The emergency stop of a self-driving cart needs a place at its top rail, with the reset button beside it. Allow for a slap of 250 N on the stop. Two a year.

Datum: the rail's inner face is y = 0, with the inside of the cart at -y; the rail's top is z = 0. The rail is 50 mm high and has a slot for M5 nuts along its face at z = -12.5. The stop is a standard 22 mm unit for panels up to 5 mm thick. Its 40 mm head ends 39 mm above the panel, and it needs 47 mm below. The head should stand 10 to 15 mm above the rail, so that a flat hand finds it. The reset is a 16 mm unit with an 18 mm rim; it must not be hit by mistake along with the stop. The space inside the rail is free.

An angle does this: one leg on the rail, the other a shelf for both buttons. It is laser-cut from 3.04 mm aluminium, within the stop's panel limit, bent once and painted yellow to mark the stop.

The shelf's top lies 27 mm below the rail's top, which brings the head 12 mm above it. The reset stays some 25 mm below the rail, out of a flat hand's way, and 48 mm to the side, so 19 mm remain between the two heads.

The stop's hole, 22.3 mm, is 32 mm from the rail, which leaves 9 mm between its head and the upright leg. A slap bends the shelf at its root: 250 N x 30.5 mm on a strip 100 mm wide gives about 50 MPa, a quarter of yield. Two M5 screws, 70 mm apart, hold the upright leg in the slot, and its lower edge bears on the rail beneath them.

The model, in FreeCAD:

```python
"""Stop bracket. Here z = 0 is the shelf's underside, 30 mm below the rail's top; y = 0 is the rail's inner face, and x = 0 the stop's axis. TOP and STOP_Z are heights above the ground."""

import math

import FreeCAD as App
import Part
from FreeCAD import Vector

Y = Vector(0, 1, 0)
Z = Vector(0, 0, 1)
TOP = 687
BAR = 25
SHEET = 3.04
STOP_OUT = 32
STOP_PLATE = (-70, 30)
STOP_Z = 657
STOP_HOLE = 22.3
STOP_SCREWS = (-55, 15)
RESET_X, RESET_HOLE = -48, 16.2  # beside the stop button, below the rails' top
CLEAR = {2: 2.4, 2.2: 2.6, 2.5: 2.9, 2.9: 3.4, 3: 3.4, 4: 4.5, 5: 5.5, 6: 6.6}


def bent(x, depth, height, thick):
    """The section at x of a sheet with one square bend, with an inner radius of one thickness."""
    bend = 2 * thick  # from the outer faces to the bend's axis, also the outer radius

    def on_bend(radius):
        """The middle of the bend's arc of that radius."""
        reach = radius * math.sqrt(0.5)
        return Vector(x, -bend + reach, bend - reach)

    a = Vector(x, -depth, 0)
    b = Vector(x, -bend, 0)
    c = Vector(x, 0, bend)
    d = Vector(x, 0, height)
    e = Vector(x, -thick, height)
    f = Vector(x, -thick, bend)
    g = Vector(x, -bend, thick)
    h = Vector(x, -depth, thick)
    edges = [
        Part.LineSegment(a, b),
        Part.Arc(b, on_bend(2 * thick), c),
        Part.LineSegment(c, d),
        Part.LineSegment(d, e),
        Part.LineSegment(e, f),
        Part.Arc(f, on_bend(thick), g),
        Part.LineSegment(g, h),
        Part.LineSegment(h, a),
    ]
    return Part.Face(Part.Wire([edge.toShape() for edge in edges]))


def make_stop_bracket():
    high = TOP - BAR / 2 - STOP_Z
    low_x, high_x = STOP_PLATE
    bracket = bent(low_x, 2 * STOP_OUT - 6, high + 9, SHEET).extrude(Vector(high_x - low_x, 0, 0))
    through = SHEET + 2
    holes = [
        Part.makeCylinder(STOP_HOLE / 2, through, Vector(0, -STOP_OUT, -1), Z),  # 22 mm pilot device
        Part.makeCylinder(RESET_HOLE / 2, through, Vector(RESET_X, -STOP_OUT, -1), Z),  # 16 mm push button
    ]
    holes += [Part.makeCylinder(CLEAR[5] / 2, through, Vector(x, 1, high), -Y) for x in STOP_SCREWS]
    return bracket.cut(holes)


result = make_stop_bracket()
Part.show(result)
```
